We need 200,000 a year of the middle shell of a micro servo, which carries its drive between a lower shell (seam at z 3.8 mm) and an upper one (z 11.1), on a 23 × 10 mm plan from x -5 to 18, with z from the servo's base and x from the output axis. From below it takes a potentiometer (7.8 mm across, flat at x 3.5, z 7.1 to 10.1, 1.2 mm shaft on the output axis) and a 6 mm motor at x 13.9, front face at z 10.9, with a 2.2 mm nose and pinion that pass through the deck; from above, a 1 mm dowel pin, 12 mm long, at x 4.8 (foot z 7.4, side load 10 N) and a 0.8 mm pin at x 10.1 (foot z 9.5), with gear undersides at z 10.85 (radius 4.04), 11.05 (radius 1.67) and, on the sensor shaft, 11.85. Screws of 1 mm enter from above at (8.4, ±3.7), tips at z 8.7, and pass through at (-3.7, 3.7) and (16.7, -3.7); a board below, top at z 2.8, must be kept down, in damp or dry air. A lead of three 1 mm cores, side by side, leaves at the x -5 end between z 2.8 and the lower seam.

One moulding holds the lower end of every axle, so their centres there depend on a single tool. Unfilled nylon is tough enough for pressed pins and tapping screws, and slippery enough for the sensor shaft's bearing.

The deck is 1 mm thick, thinned to 0.6 mm in a well that takes the 4.04 mm wheel. Bought parts vary, so the motor, potentiometer and pins sit on narrow lands or ribs that crush by 0.1 mm across. Two of the ribs bear on the potentiometer's flat and clock it.

The 1 mm pin takes 10 N sideways and gets about 3.1 mm of grip below the seat's lead-in. Its seat runs 0.55 mm deeper than the pin's foot, to z 6.85, so that the pin can be pressed to height: a 12 mm dowel pin may be 0.5 mm over length, and with only 0.25 mm of room it would stand 0.25 mm too high and hold the upper shell open. The boss ends at z 6.4, which leaves a 0.45 mm floor. A pin 0.5 mm short still gets 2.6 mm of grip. The sensor shaft's bearing stands up to z 11.8 to carry its gear, and is cut open on the side where the big wheel passes. Three ribs reach down to 0.1 mm above the board. Lips at both seams locate the other shells.

The part in CadQuery (millimetres):

```python
"""Middle case."""

import math
import cadquery as cq

LEAD_END, MOTOR_END = -5.0, 18.0
THICKNESS = 10.0
CORNER_R = 0.9
EDGE_R = 0.35
WALL, INNER_R = 0.8, 0.25
DRAFT, CORE_DRAFT = 0.6, 1.0  # degrees
LOWER_SEAM = 3.8
UPPER_SEAM = 11.1  # level with the gear deck
CEILING, WELL = 10.1, 10.7  # the deck's underside, and the floor of its well for gear 2
TOP = 15.7
LIP_H, LIP_W, LIP_END_X = 0.6, 0.7, 1.8  # locating lips
LENGTH, MIDDLE = MOTOR_END - LEAD_END, (LEAD_END + MOTOR_END) / 2
INSIDE = THICKNESS / 2 - WALL
MAIN_X, FIRST_X = 4.8, 10.1
MOTOR_X, MOTOR_FACE = 13.9, 10.9
MAIN_PIN = 1.0
MAIN_PIN_Z = 7.4
FIRST_PIN = 0.8
FIRST_PIN_Z = 9.5
PIN_ROOM = 0.55  # under the main pin, which is pressed to height and may be 0.5 over length
PIN_FLOOR = 0.45  # of the boss, under that room
MAIN_SEAT_Z = MAIN_PIN_Z - PIN_ROOM
RUN_PLAY = 0.03
THRUST_PLAY = 0.05  # at each end of a gear
SIDE_PLAY, END_PLAY, CLEAR = 0.05, 0.1, 0.15  # between pieces that stand still, and round the tips of a wheel
CRUSH, SEAT_ROOM = 0.1, 0.1  # interference across the lands of a seat, and room between lands
LEAD_IN, SMALL_LEAD_IN = 0.3, 0.15  # the small one where both pieces have one
WHEEL_ROOM, BOSS_WALL, PAD_RIM = 0.2, 0.7, 0.55
LONG = (25, 2.3)
PINION_1 = (0.2, 14, 0.4, 0.95, LONG)
WHEEL_2 = (0.2, 39, -0.4, 1.1, LONG)
FACE_2 = 0.8
LEVEL_1 = WELL + CLEAR  # undersides of the wheels
LEVEL_2 = LEVEL_1 + FACE_2 + WHEEL_ROOM
GEAR_1_Z = MOTOR_FACE + CLEAR
MOTOR_D = 6.0
MOTOR_RIB_Z, MOTOR_RIB_W, MOTOR_WINDOW = 4.6, 0.8, 2.8
POT_D = 7.8
POT_FLAT = 3.5
POT_KEY_H = 2.5
POT_ROOM = 0.18
POT_RIB_W = 0.6
POT_KEY_Y = 1.2
SENSOR_D = 1.2
CRESCENT_R, CRESCENT_GAP = 1.75, 1.1
SCREW_INSET, TOP_SCREW_X = 1.3, 8.4
SCREW_CLEAR = 1.2
SCREW_PILOT = 0.8
SCREW_TIP_ROOM = 0.7
SCREW_BOSS_R = 1.25
BASE_BOSS_R = 1.4
TOP_SCREW_L = 7
SCREW_Y = THICKNESS / 2 - SCREW_INSET
TOP_SCREWS = [(TOP_SCREW_X, -SCREW_Y), (TOP_SCREW_X, SCREW_Y)]
BASE_SCREWS = [(LEAD_END + SCREW_INSET, SCREW_Y), (MOTOR_END - SCREW_INSET, -SCREW_Y)]
BOARD_T = 0.6
BOARD_Z = 2.2
BOARD_RESTS = [(-3.0, -1), (TOP_SCREW_X, -1), (TOP_SCREW_X, 1)]  # x, and the side wall
REST_W, REST_Y = 0.7, 3.45
CORE_D = 1.0
NOTCH_W = 3 * CORE_D + 0.4
ONWARD = (False, True)


def level(z, x=0.0, y=0.0):
    return cq.Workplane("XY", origin=(x, y, z))


def rounded(length, width, r):
    return cq.Sketch().rect(length, width).vertices().fillet(r)


def outline(z, inset=0.0):
    """The case's plan at height z, moved in by inset."""
    plan = rounded(LENGTH - 2 * inset, THICKNESS - 2 * inset, max(CORNER_R - inset, EDGE_R))
    return level(z, MIDDLE).placeSketch(plan)


def screw_boss(z, x, y, r):
    """The plan of a boss round a screw, run out to the side wall, and for a base screw to the end wall too."""
    to_end = math.copysign(SCREW_INSET, x - MIDDLE) if (x, y) in BASE_SCREWS else 0
    plan = rounded(2 * r + abs(to_end), 2 * r + SCREW_INSET, r - SIDE_PLAY)
    return level(z, x + to_end / 2, y + math.copysign(SCREW_INSET, y) / 2).placeSketch(plan)


def pocket(z_mouth, z_floor, screws, boss_r):
    """The room inside a shell's walls and screw bosses, drafted and rounded at its floor, as a solid to subtract."""
    height = z_floor - z_mouth
    room = (
        outline(z_mouth, WALL)
        .extrude(height, taper=DRAFT)
        .edges(">Z" if height > 0 else "<Z")
        .fillet(INNER_R)
    )
    for x, y in screws:
        room = room.cut(screw_boss(z_mouth, x, y, boss_r).extrude(height, taper=-DRAFT))
    return room


def tip_radius(gear):
    module, count, shift, addendum, _ = gear
    return module * (count / 2 + shift + addendum)


def hole(d, z_mouth, z_end, lead_in=LEAD_IN):
    """A pin hole along z with a chamfered mouth, as a solid to subtract."""
    way = math.copysign(lead_in, z_end - z_mouth)
    return (
        cq.Workplane("XZ")
        .polyline([(0, z_mouth), (d / 2 + lead_in, z_mouth), (d / 2, z_mouth + way), (d / 2, z_end), (0, z_end)])
        .close()
        .revolve(360, (0, 0, 0), (0, 1, 0))
    )


def crush_seat(d, z_mouth, z_end, lands=3):
    """A seat that clears the diameter d except at its flat lands, which the part crushes, as a solid to subtract."""
    flats = (
        level(z_mouth)
        .polygon(lands, (d - CRUSH) / math.cos(math.pi / lands))
        .extrude(z_end - z_mouth)
        .rotate((0, 0, 0), (0, 0, 1), 180 / lands)
    )
    return (
        level(z_mouth)
        .circle((d + SEAT_ROOM) / 2)
        .extrude(z_end - z_mouth)
        .intersect(flats)
        .union(hole(d - 2 * CRUSH, z_mouth, z_end, LEAD_IN + CRUSH / 2))
    )


def post(r, z_root, z_end):
    """A drafted round boss of radius r at its root."""
    return level(z_root).circle(r).extrude(z_end - z_root, taper=CORE_DRAFT)


def spigot(inset, z_root, z_end, lead_in):
    """A block with the case's plan, moved in by inset, and a lead-in round its free end."""
    return (
        outline(z_root, inset)
        .extrude(z_end - z_root)
        .edges(">Z" if z_end > z_root else "<Z")
        .chamfer(lead_in)
    )


def pot_body(z, height, inset=0.0, taper=0.0):
    """The potentiometer's round body with its keying flat."""
    flat = level(z, POT_FLAT - inset - POT_D).rect(2 * POT_D, 2 * POT_D).extrude(height, taper=taper)
    return level(z).circle(POT_D / 2 - inset).extrude(height, taper=taper).intersect(flat)


pilot_floor = TOP - TOP_SCREW_L - SCREW_TIP_ROOM
across = THICKNESS - WALL

# Walls and gear deck
case = outline(LOWER_SEAM).extrude(UPPER_SEAM - LOWER_SEAM, taper=DRAFT)
case = case.cut(pocket(LOWER_SEAM, CEILING, BASE_SCREWS, SCREW_BOSS_R))

# The screw boss at the lead end is relieved for the potentiometer
case = case.cut(level(LOWER_SEAM).circle(POT_D / 2 + POT_ROOM).extrude(CEILING - LOWER_SEAM, taper=DRAFT))

# Half lap that enters the bottom cover
lap = (
    spigot(WALL / 2 + SIDE_PLAY, LOWER_SEAM, LOWER_SEAM - LIP_H, SMALL_LEAD_IN)
    .cut(outline(LOWER_SEAM, WALL).extrude(-LIP_H))
    .cut(
        level(LOWER_SEAM)
        .pushPoints(BASE_SCREWS)
        .rect(2 * BASE_BOSS_R + 2 * CLEAR, 2 * BASE_BOSS_R + 2 * CLEAR)
        .extrude(-LIP_H)
    )
    .cut(level(LOWER_SEAM, LEAD_END).rect(4 * WALL, NOTCH_W + CLEAR).extrude(-LIP_H))
)
case = case.union(lap)

# Two spigots locate the top case: a lip at the lead end, and at the other the hood that the motor stops on
between = (
    outline(UPPER_SEAM, WALL + SIDE_PLAY + LIP_W)
    .extrude(LIP_H)
    .union(level(UPPER_SEAM, LIP_END_X).rect(LENGTH, THICKNESS, centered=ONWARD).extrude(LIP_H))
    .cut(level(UPPER_SEAM, MOTOR_X - MOTOR_D / 2).rect(LENGTH, 2 * THICKNESS, centered=ONWARD).extrude(LIP_H))
)
lips = (
    spigot(WALL + SIDE_PLAY, UPPER_SEAM, UPPER_SEAM + LIP_H, LEAD_IN)
    .cut(between)
    .cut(
        level(UPPER_SEAM)
        .pushPoints(BASE_SCREWS)
        .rect(2 * SCREW_BOSS_R + CLEAR, 2 * SCREW_BOSS_R + CLEAR)
        .extrude(LIP_H)
    )
)
case = case.union(lips)

# Wells for gear 2's wheel and gear 1's pinion
for x, gear, z in ((MAIN_X, WHEEL_2, WELL), (FIRST_X, PINION_1, MOTOR_FACE)):
    case = case.cut(level(z, x).circle(tip_radius(gear) + CLEAR).extrude(UPPER_SEAM + LIP_H - z))

# Wall behind the potentiometer's flat
case = case.union(
    level(CEILING, POT_FLAT + CLEAR).rect(BOSS_WALL, across, centered=ONWARD).extrude(-POT_KEY_H, taper=DRAFT)
)

# Potentiometer's seat: three ribs grip its rim and two its flat, which clocks it without play
grip = (
    level(CEILING)
    .polarArray(INSIDE, 90, 180, 3)
    .rect(WALL, POT_RIB_W)
    .extrude(-POT_KEY_H)
    .union(
        level(CEILING)
        .pushPoints([(POT_FLAT, side * POT_KEY_Y) for side in (-1, 1)])
        .rect(WALL, POT_RIB_W)
        .extrude(-POT_KEY_H)
    )
    .cut(pot_body(CEILING, -POT_KEY_H, CRUSH / 2))
    .cut(pot_body(CEILING - POT_KEY_H, 2 * LEAD_IN, CRUSH / 2 - LEAD_IN, taper=30))
)
case = case.union(grip)

# A cross wall and three ribs grip the motor's can
for x, length, width in (
    (MOTOR_X - MOTOR_D / 2 - MOTOR_RIB_W / 4, MOTOR_RIB_W, across),
    (MOTOR_X, MOTOR_RIB_W, across),
    (MOTOR_END - WALL, WALL, 2 * MOTOR_RIB_W),
):
    case = case.union(level(CEILING, x).rect(length, width).extrude(MOTOR_RIB_Z - CEILING, taper=DRAFT))

# Bosses under the deck for the pins and the top screws
for x, d, z in ((MAIN_X, MAIN_PIN, MAIN_SEAT_Z - PIN_FLOOR), (FIRST_X, FIRST_PIN, FIRST_PIN_Z - BOSS_WALL)):
    case = case.union(post(d / 2 + BOSS_WALL, CEILING, z).translate((x, 0, 0)))
boss_h = CEILING - (pilot_floor - BOSS_WALL)
for x, y in TOP_SCREWS:
    case = case.union(
        screw_boss(CEILING, x, y, SCREW_PILOT / 2 + BOSS_WALL)
        .extrude(-boss_h, taper=DRAFT)
        .intersect(outline(CEILING, WALL / 2).extrude(-boss_h))
    )

# Motor seat's four lands, and the window for its pinion
case = case.cut(crush_seat(MOTOR_D, MOTOR_RIB_Z, MOTOR_FACE, 4).translate((MOTOR_X, 0, 0)))
case = case.cut(
    level(MOTOR_FACE, MOTOR_X - MOTOR_WINDOW / 4)
    .slot2D(1.5 * MOTOR_WINDOW, MOTOR_WINDOW)
    .extrude(UPPER_SEAM + LIP_H - MOTOR_FACE)
)

# Ribs that reach into the bottom cover, tied to the half lap, and keep the board on its ledges
for x, side in BOARD_RESTS:
    case = case.union(
        level(CEILING, x, side * (REST_Y + INSIDE) / 2)
        .rect(REST_W + CLEAR, INSIDE - REST_Y + 2 * CLEAR)
        .extrude(LOWER_SEAM - CEILING, taper=DRAFT)
    )
    case = case.union(
        level(LOWER_SEAM, x, side * (REST_Y + INSIDE - END_PLAY) / 2)
        .rect(REST_W, INSIDE - END_PLAY - REST_Y)
        .extrude(-(LOWER_SEAM - BOARD_Z - BOARD_T - END_PLAY))
    )
    case = case.union(level(LOWER_SEAM, x, side * INSIDE).rect(REST_W, 2 * END_PLAY).extrude(-LIP_H))

# Thrust pads and pin seats
for x, d, z, gear_z in ((MAIN_X, MAIN_PIN, MAIN_SEAT_Z, LEVEL_1), (FIRST_X, FIRST_PIN, FIRST_PIN_Z, GEAR_1_Z)):
    case = case.union(post(d / 2 + PAD_RIM, gear_z - CLEAR, gear_z - THRUST_PLAY).translate((x, 0, 0)))
    case = case.cut(crush_seat(d, gear_z - THRUST_PLAY, z).translate((x, 0, 0)))

# Bearing of the sensor shaft. Its crescent is open toward gear 2, down to the well's floor; it carries gear 3, and through it a push on the output shaft
crescent_h = LEVEL_2 - THRUST_PLAY - UPPER_SEAM
crescent = (
    level(UPPER_SEAM)
    .circle(CRESCENT_R)
    .extrude(crescent_h)
    .cut(
        level(UPPER_SEAM, MAIN_X - tip_radius(WHEEL_2) - WALL / 2)
        .rect(THICKNESS, THICKNESS, centered=ONWARD)
        .extrude(crescent_h)
    )
)
case = case.union(crescent)
case = case.cut(hole(SENSOR_D + RUN_PLAY, CEILING, LEVEL_2, SMALL_LEAD_IN))
case = case.cut(level(WELL).rect(SENSOR_D, CRESCENT_GAP, centered=ONWARD).extrude(LEVEL_2 - WELL))

# Screw holes
for x, y in TOP_SCREWS:
    case = case.cut(hole(SCREW_PILOT, UPPER_SEAM, pilot_floor, SMALL_LEAD_IN).translate((x, y, 0)))
for x, y in BASE_SCREWS:
    case = case.cut(hole(SCREW_CLEAR, LOWER_SEAM, UPPER_SEAM, SMALL_LEAD_IN).translate((x, y, 0)))

result = case
```
